Forty thousand of these contacts a year go into the noses of robotic mowers, two to each, where a dock's sprung contact presses on them and passes 1.8 A at 32 V. The contact is held by a plastic frame moulded round it, 55.6 by 25.6 mm at its face and 2.6 mm thick, whose collars reach 3.6 mm behind its back. The lead arrives from behind with a push-on terminal for a 6.3 by 0.8 mm tab to IEC 61210. The same piece must serve left and right. It lies bare in rain and dew and is wiped at every docking.

Brass conducts well, bends without cracking and can be stamped in a progressive die. Nickel plating protects the bare face. The strip is 0.76 mm thick, so that about 0.02 mm of plating a side brings the tab to the 0.8 mm its terminal expects.

The face is 50 by 20 mm, which leaves the frame a 2.8 mm border and gives the dock room for error. Two tabs bend back at an inner radius of one thickness, with a 1 mm relief beside each bend to stop tearing. One takes the lead and the other anchors the far end, so there is no left or right piece.

Each tab has a 2 mm hole near its root, which the frame's plastic fills, and a 1.7 mm detent hole 4 mm from its tip. About 8 mm of tab stands clear of the collar for the terminal. The tab's section is 4.8 mm², and 3.3 mm² beside the 2 mm hole, which still carries 1.8 A easily.

A square tip would lack the bevel that leads a terminal onto a standard tab, and would meet the terminal with its full 6.3 by 0.76 mm. So each tip has its two corners cut at 45° by 0.8 mm and its end edges coined by 0.2 mm on both faces, which leaves an end of 4.7 by 0.36 mm to enter first.

CAD program (build123d, mm):

```python
"""Charging plate. The bezel keys through a hole in each tab; one tab takes the lead's push-on terminal."""

from build123d import *

PLATE_W = 50
PLATE_H = 20
PLATE_T = 0.76
TAB_W, TAB_L, TAB_KEY, TAB_CATCH = 6.3, 13, 3.8, (1.7, 4)  # IEC 61210 tab 6.3 x 0.8, as plated; its detent hole, and that from the tip
TAB_BEVEL = (0.8, 0.2)  # at each tip: its corners, and its end edges on both faces


def rod(p, q, d, d_end=None):
    """A cylinder or cone from p to q."""
    p, q = Vector(p), Vector(q)
    plane = Plane(p, z_dir=q - p)
    return Solid.make_cone(d / 2, d_end / 2, (q - p).length, plane) if d_end not in (None, d) else Solid.make_cylinder(d / 2, (q - p).length, plane)


def cut(*shapes):
    """Takes features out of the part that is being built."""
    add(list(shapes), mode=Mode.SUBTRACT, clean=False)


root = PLATE_W / 2 - 2
with BuildPart() as plate:
    with BuildSketch():
        RectangleRounded(PLATE_W, PLATE_H, 2.5)
        with GridLocations(PLATE_W, 0, 2, 1):  # a relief beside each bend
            Rectangle(4, TAB_W + 2, mode=Mode.SUBTRACT)
    extrude(amount=PLATE_T)
    with BuildSketch(Plane.XZ) as tab:
        with Locations((root, -PLATE_T)):
            Circle(2 * PLATE_T)
            Circle(PLATE_T, mode=Mode.SUBTRACT)
            Rectangle(3, 3, align=Align.MIN, mode=Mode.INTERSECT)
        with Locations((root + PLATE_T, -PLATE_T)):
            Rectangle(PLATE_T, TAB_L, align=(Align.MIN, Align.MAX))
        mirror(about=Plane.YZ)
    extrude(amount=TAB_W / 2, both=True)
    for bevel, along in zip(TAB_BEVEL, (Axis.X, Axis.Y)):  # these lead the terminal on
        chamfer(plate.edges().group_by(Axis.Z)[0].filter_by(along), bevel)
    cut(*(rod((-PLATE_W, 0, -z), (PLATE_W, 0, -z), d) for d, z in ((2, TAB_KEY), (TAB_CATCH[0], PLATE_T + TAB_L - TAB_CATCH[1]))))

result = plate.part
```
